Disposable 5 mL syringe barrel for a repeating pipette. The pipette moves the piston in steps of 1 mm, and each step must give 100 µL. Heights are measured down from the flange's top.

- Flange, to suit existing handles: 24 mm across, 4.2 high, top dished by 0.35 inside a 21.4 mm circle. It rests on a ledge with a 20.2 mm opening, and a spring presses it down with about 11 N.
- Piston: its lip, 11.4 mm across when free, is 67.9 down when home and rises 50 mm. Below the lip a slim nose, 3.1 tapering to 1.6 mm, reaches 20.9 further.
- The tip must reach 40 mm into a tube with an 8 mm mouth, and leave little liquid behind.
- A blocked tip can raise 0.22 MPa inside.
- The user must see the liquid and read whole millilitres.
- It may be sterilised by gas or radiation.
- 20,000 a year.

One hundred microlitres per millimetre fixes the bore: 100 mm² is a diameter of 11.28 mm. The bore is parallel, because any taper would change the dose along the stroke.

The wall is 0.86 mm, and 0.76 mm under the engraved marks. At 0.22 MPa the hoop stress there is 0.22 × 5.64 / 0.76 = 1.6 MPa, so strength doesn't decide it; a thin, even wall does, since it shrinks evenly and keeps the bore round. Clear medical polypropylene shows the liquid, and injection moulding over a polished core gives the bore its finish. The grade must be one stabilised for radiation, since ordinary polypropylene turns brittle after a sterilising dose.

The nozzle is 45 mm long, 5.6 mm thick at the top and about 3 mm at its tip, with a 1.2 mm opening. Its throat follows the piston's nose with 0.15 mm all round, so little liquid stays behind.

A solid flange 4.2 mm high would sink and pull the bore out of shape. I hollow it from below into a rim, a top and a collar, each about 1 mm thick.

Six engraved ticks, 10 mm apart and 0.1 mm deep, mark the millilitres.

The part in FreeCAD (millimetres):

```python
"""Syringe barrel. Here z runs up from the nozzle's tip; the flange's top is at z = 115."""

import FreeCAD as App
import Part
from FreeCAD import Vector

BODY_Z = 107
LEDGE_H = 3.8
BORE_R, BARREL_R, NOZZLE_L, FLANGE_R, FLANGE_H = 5.64, 6.5, 45.5, 12, 4.2
FIRST_TICK, TICK_PITCH, TICKS, TICK_DEPTH = 47.7, 10, 6, 0.1
NOSE_L = 20
THROAT = (1.7, 0.95)
DISH_R = 10.7
DISH = 0.35
FLANGE_Z = BODY_Z + LEDGE_H + FLANGE_H


def turned(points, arc=360, middle=180):
    """The outline (r, z) revolved about z, through an arc whose middle lies at that azimuth."""
    outline = [Vector(r, 0, z) for r, z in points]
    face = Part.Face(Part.makePolygon(outline + outline[:1]))
    solid = face.revolve(Vector(0, 0, 0), Vector(0, 0, 1), arc)
    return solid.rotated(Vector(0, 0, 0), Vector(0, 0, 1), middle - arc / 2)


def span(u0, u1, v0, v1):
    return [(u0, v0), (u1, v0), (u1, v1), (u0, v1)]


floor, seat, top, dish = NOZZLE_L + 0.6, FLANGE_Z - FLANGE_H, FLANGE_Z, FLANGE_Z - DISH
collar_r, collar = 8.7, FLANGE_Z - FLANGE_H - 3.2

# The flange's top is a shallow dish, into which the flange spring clicks
barrel = turned([
    (0.6, 0), (1.45, 0), (2.8, NOZZLE_L - 0.4), (BARREL_R, NOZZLE_L + 0.2), (BARREL_R, collar - 4), (BARREL_R + 0.4, collar - 3), (BARREL_R + 0.45, collar),
    (collar_r, collar), (collar_r + 0.08, dish - 1.1), (FLANGE_R - 1.2, dish - 1.1), (FLANGE_R - 1.15, seat), (FLANGE_R - 0.04, seat), (FLANGE_R, top - 0.6), (FLANGE_R - 0.5, top),
    (DISH_R + DISH, top), (DISH_R, dish), (collar_r - 1, dish), (collar_r - 1.08, collar + 1.1), (BORE_R + 0.4, collar + 1.1), (BORE_R, collar - 3),
    (BORE_R, floor + 0.9), (THROAT[0], floor), (THROAT[1], floor - NOSE_L)])
circles = [e for e in barrel.Edges if isinstance(e.Curve, Part.Circle)]
barrel = barrel.makeFillet(0.6, [e for e in circles if abs(e.Curve.Radius - 1.45) < 0.01])
circles = [e for e in barrel.Edges if isinstance(e.Curve, Part.Circle)]
barrel = barrel.makeFillet(1.2, [e for e in circles if abs(e.Curve.Center.z - NOZZLE_L - 0.2) < 0.01])

# Graduation, 1 mL a tick: a comb, its ticks joined by an upright line at one end
comb = turned(span(BARREL_R - TICK_DEPTH, BARREL_R + 0.1, FIRST_TICK - 0.3, FIRST_TICK + (TICKS - 1) * TICK_PITCH + 0.3), 74, 16)
for k in range(TICKS - 1):
    z = FIRST_TICK + k * TICK_PITCH
    comb = comb.cut(turned(span(BARREL_R - TICK_DEPTH - 0.1, BARREL_R + 0.2, z + 0.3, z + TICK_PITCH - 0.3), 70, 20))

result = barrel.cut(comb)
Part.show(result)
```
